- Job: closes the hand hole in a painting robot's upper arm, through which the harness is tied.
- Datum: centre of the machined seat, about 111 × 135 mm. Round it, 120 × 144 mm is clear.
- Hole in the arm: 76 × 100 mm, corners 16 mm.
- Four M4 threads in the seat, on 92 × 114 mm. The screw heads are 4 mm high.
- A gasket 0.8 mm thick when squeezed lies between.
- When the arm leans right back, the turret's cheek passes 8 mm above the seat.
- Inside: purge air at up to 10 mbar. Outside: solvent and overspray.
- 200 a year.

The passing cheek sets the thickness. Of the 8 mm, gasket and screw heads take 4.8 mm, which leaves 3.2 mm. A 2 mm plate keeps 1.2 mm of clearance; a 3 mm one would keep only 0.2 mm beside a cast wall.

The plate is 112 × 136 mm with 16 mm corners. It overlaps the hole by 18 mm all round, and so gives the gasket a broad land. The 4.5 mm holes leave 5.9 mm to the rounded corners.

5052 aluminium doesn't rust where the paint is chipped. The plate is flat, so it is cut by laser and painted. The purge air lifts it with about 1,000 Pa × 0.112 × 0.136 = 15 N, which is nothing for four screws. The weak spot is the 114 mm between screws on the long sides, where a thin plate presses least. That needs a leak test.

The model, in CadQuery:

```python
"""Hatch plate. z = 0 is its underside, which lies on the gasket, 0.8 mm above the centre of the seat; z points out of the arm."""

import cadquery as cq


def grid_of(xs, ys):
    return [(x, y) for x in xs for y in ys]


CLEARANCE = {3: 3.4, 4: 4.5, 5: 5.5, 6: 6.6, 8: 9, 10: 11, 16: 18}
HATCH_SPOTS = grid_of((-46, 46), (-57, 57))
SHEET = 2

result = (
    cq.Workplane("XY")
    .rect(112, 136)
    .extrude(SHEET)
    .edges("|Z")
    .fillet(16)
    .cut(cq.Workplane("XY").pushPoints(HATCH_SPOTS).circle(CLEARANCE[4] / 2).extrude(SHEET))
)
```
